Behind two openings in an instrument's plastic case, this piece holds the cooling fan and the mains inlet.

Datum: fan's axis for x, underside of the metal deck for z, the piece's outer face for depth; mm.

- Deck: M4 threads at x = -38, 62 and 162, 24 in from the outer face.
- Fan: 92 square, axis at z = 53.4, screws 4.8 on an 82.5 square; blades sweep diameters 34 to 88. Fingers must not reach them.
- Inlet: body 52 x 37 at x = 144, z = 28.9; barbs catch 1.95 behind its flange. The plug's axis is at z = 18.4 and takes 50 N either way.
- Protective earth: M4 stud at x = 82, z = 30.4.
- Case openings to close: x = ±48.5 up to z = 92.9, and x = 115 to 173 up to z = 49.9.
- 1,500 a year.

I use 1.9 mm galvanised steel: the inlet's barbs close on that thickness, and steel is three times as stiff as aluminium when a plug is pushed home. The blank is laser-cut, bent once, tumbled and powder coated, with the earth point and the rim of the inlet's opening masked.

The foot is 31 mm long; its last 14 mm lie under the deck and take three M4 screws. A 50 N plug 18.4 mm above the bend gives 920 N mm. Even if only 50 mm of the width carried it, that is 920 / (50 x 1.9² / 6) = 31 MPa.

The grille is 52 slots, each 4 mm wide, with 2.4 mm bars between. That stops fingers. The slots total about 3,460 mm², some of it over the fan's hub and frame, and stay clear of the screws.

The top edge is stepped. It laps the top of each case opening by 8.5 mm, so the panel is tall at the fan and low over the inlet.

CAD program (FreeCAD, mm):

```python
"""Rear panel, in the instrument's coordinates.

The brief's datum lies at x = 348, y = 367, z = 59.65; depth into the case runs towards -y.
"""

import math

import FreeCAD as App
import Part
from FreeCAD import Vector

FAN_AT = (348, 113)
FAN = 92
FAN_PITCH = 82.5
INLET_AT = (492, 88.5)
INLET_BODY = (52, 37)
DECK_T = 6.35
M4_CLEAR = 4.5
FAN_CLEAR = 5.2
DECK = 66
PANEL_X, PANEL_Y, PANEL_T, PANEL_SCREWS, EARTH_AT = (296, 524), 367, 1.9, [(x, 343) for x in (310, 410, 510)], (430, 90)
DECK_UNDER = DECK - DECK_T
PANEL = App.Placement(Vector(0, PANEL_Y, 0), App.Rotation(Vector(1, 0, 0), 90))  # z points into the case
OVER = 1  # cutters stand out of the sheet on both sides
CUT = PANEL_T + 2 * OVER


def square(pitch):
    return [(x, y) for x in (-pitch / 2, pitch / 2) for y in (-pitch / 2, pitch / 2)]


def span(x0, x1, y0, y1, r):
    """A cutter with a rounded rectangle between its sides."""
    box = Part.makeBox(x1 - x0, y1 - y0, CUT, Vector(x0, y0, -OVER))
    return box.makeFillet(r, [e for e in box.Edges if e.BoundBox.ZLength > CUT / 2])


def rounds(places, d):
    return [Part.makeCylinder(d / 2, CUT, Vector(x, y, -OVER)) for x, y in places]


def slot(x0, x1, y, width):
    """A cutter with round ends, x0 and x1 over all."""
    r = width / 2
    a, b = x0 + r, x1 - r
    wire = Part.Wire([
        Part.LineSegment(Vector(a, y - r, -OVER), Vector(b, y - r, -OVER)).toShape(),
        Part.Arc(Vector(b, y - r, -OVER), Vector(x1, y, -OVER), Vector(b, y + r, -OVER)).toShape(),
        Part.LineSegment(Vector(b, y + r, -OVER), Vector(a, y + r, -OVER)).toShape(),
        Part.Arc(Vector(a, y + r, -OVER), Vector(x0, y, -OVER), Vector(a, y - r, -OVER)).toShape(),
    ])
    return Part.Face(wire).extrude(Vector(0, 0, CUT))


def bent(inside, t, r):
    """The section of a bent sheet, from the corners of its inner face."""
    (y0, z0), (y1, _), (_, z1) = inside
    yc, zc = y1 - r, z0 + r  # centre of the bend
    k = math.sqrt(0.5)

    def line(a, b):
        return Part.LineSegment(Vector(0, *a), Vector(0, *b)).toShape()

    def bend(radius):
        return Part.Arc(
            Vector(0, yc, zc - radius),
            Vector(0, yc + k * radius, zc - k * radius),
            Vector(0, yc + radius, zc),
        ).toShape()

    return Part.Face(Part.Wire([
        line((y0, z0), (yc, z0)),
        bend(r),
        line((y1, zc), (y1, z1)),
        line((y1, z1), (y1 + t, z1)),
        line((y1 + t, z1), (y1 + t, zc)),
        bend(r + t),
        line((yc, z0 - t), (y0, z0 - t)),
        line((y0, z0 - t), (y0, z0)),
    ]))


def grille():
    """Slots over the fan's blades: four columns, clear of the screws; the inner ones run over the hub's edge."""
    slots = []
    for row in range(7):
        for x0, x1 in [(12.5 if row < 2 else 1.5, 21.5), (24.5, 44.5 if row < 5 else 34)][:1 if row == 6 else 2]:
            y = 6.4 * (row + 0.5)
            for v in (-y, y):
                slots += [slot(x0, x1, v, 4), slot(-x1, -x0, v, 4)]
    return slots


(x0, x1), top, step = PANEL_X, FAN_AT[1] + FAN / 2 + 2, FAN_AT[0] + FAN / 2 + 6

# its foot lies under the deck
section = bent([(PANEL_Y - 31, DECK_UNDER), (PANEL_Y - PANEL_T, DECK_UNDER), (PANEL_Y - PANEL_T, top)], PANEL_T, PANEL_T)
panel = section.translated(Vector(x0, 0, 0)).extrude(Vector(x1 - x0, 0, 0))

openings = [s.translated(Vector(*FAN_AT, 0)) for s in grille() + rounds(square(FAN_PITCH), FAN_CLEAR)]
w, h = INLET_BODY[0] + 0.3, INLET_BODY[1] + 0.3
openings.append(span(INLET_AT[0] - w / 2, INLET_AT[0] + w / 2, INLET_AT[1] - h / 2, INLET_AT[1] + h / 2, 1))
openings += rounds([EARTH_AT], 4)
openings.append(span(step, x1 + 10, 118, top + 10, 5))
openings = Part.makeCompound(openings)
openings.Placement = PANEL
panel = panel.cut(openings)

screws = Part.makeCompound(rounds(PANEL_SCREWS, M4_CLEAR))
panel = panel.cut(screws.translated(Vector(0, 0, DECK_UNDER - PANEL_T)))

result = panel
Part.show(result)
```
